- Turns a ten-turn potentiometer that reports the position of a capacitor shaft. The shaft makes ten turns, and the potentiometer must stay well clear of its own end stops.
- Datum: the potentiometer's mounting face; distances along its shaft (mm).
- Potentiometer shaft: 6 in diameter, ends at 22, with a flat 0.5 deep over its last 12.
- Driving pinion on the capacitor's drive: 24 teeth, module 1, 20° pressure angle, between 8 and 14, on a centre distance of 36.
- Load: only the potentiometer's friction. Slow turning, dry, no lubrication.
- The gear is fixed to the shaft at assembly, with capacitor and potentiometer both at mid travel, and must then hold.
- 400 a year.

Forty-eight teeth fill the 36 mm centre distance and halve the speed. Ten capacitor turns become five, which leaves two and a half turns to each of the potentiometer's stops.

Acetal runs dry against a plastic pinion and is ample for a load of friction alone. At 400 a year, hobbing from turned blanks avoids a mould. Hub, rim and 6 mm bore are turned in one chucking, so the teeth run true to the shaft.

The teeth are 6 mm wide, as on the pinion, and thinned by 0.1 mm at the pitch circle so that the pair does not bind. The hub, 21 mm in diameter, makes the gear 14 mm long and ends level with the shaft. An M3 set screw, 10 mm from the toothed end, bears on the flat. The flat allows the gear only one angle on the shaft, so mid travel is set in the mesh: with capacitor and potentiometer at mid travel and the screw loose, the gear is slid into the nearest tooth spaces, at most half a tooth or 3.75° out. Then the screw is tightened.

The model, in CadQuery:

```python
"""Position gear. z = 0 is its toothed end, 8 mm from the potentiometer's mounting face; +z points to the shaft's free end."""

from math import acos, cos, degrees, pi, radians, sin, tan
import cadquery as cq

MODULE = 1
GEAR_TEETH = 48
FACE = 6
BACKLASH = 0.1
HUB = 21
GEAR_LONG = 14
SET = 3
GEAR_SET = 10
POT_SHAFT = 6


def polar(radius, angle):
    return radius * cos(radians(angle)), radius * sin(radians(angle))


def teeth(count):
    """Outline of a 20 degree involute spur gear, with a tooth on +x."""
    pitch = MODULE * count / 2
    base, root, tip = pitch * cos(radians(20)), pitch - 1.25 * MODULE, pitch + MODULE
    involute = lambda r: tan(acos(base / r)) - acos(base / r)
    half = lambda r: degrees((pi * MODULE / 2 - BACKLASH) / (2 * pitch) + involute(pitch) - involute(r))
    step = 360 / count
    gear = cq.Workplane("XY").moveTo(*polar(root, -half(root)))
    for i in range(count):
        a = i * step
        gear = (
            gear.threePointArc(polar(pitch, a - half(pitch)), polar(tip, a - half(tip)))
            .threePointArc(polar(tip, a), polar(tip, a + half(tip)))
            .threePointArc(polar(pitch, a + half(pitch)), polar(root, a + half(root)))
            .threePointArc(polar(root, a + step / 2), polar(root, a + step - half(root)))
        )
    return gear.close()


hub = cq.Workplane("XY").circle(HUB / 2).extrude(GEAR_LONG)
set_hole = cq.Workplane("YZ", origin=(0, 0, GEAR_SET)).circle(SET / 2).extrude(HUB)  # tapped

result = (
    teeth(GEAR_TEETH)
    .extrude(FACE)
    .union(hub)
    .faces(">Z")
    .workplane(origin=(0, 0, GEAR_LONG))
    .hole(POT_SHAFT)
    .cut(set_hole)
)
```
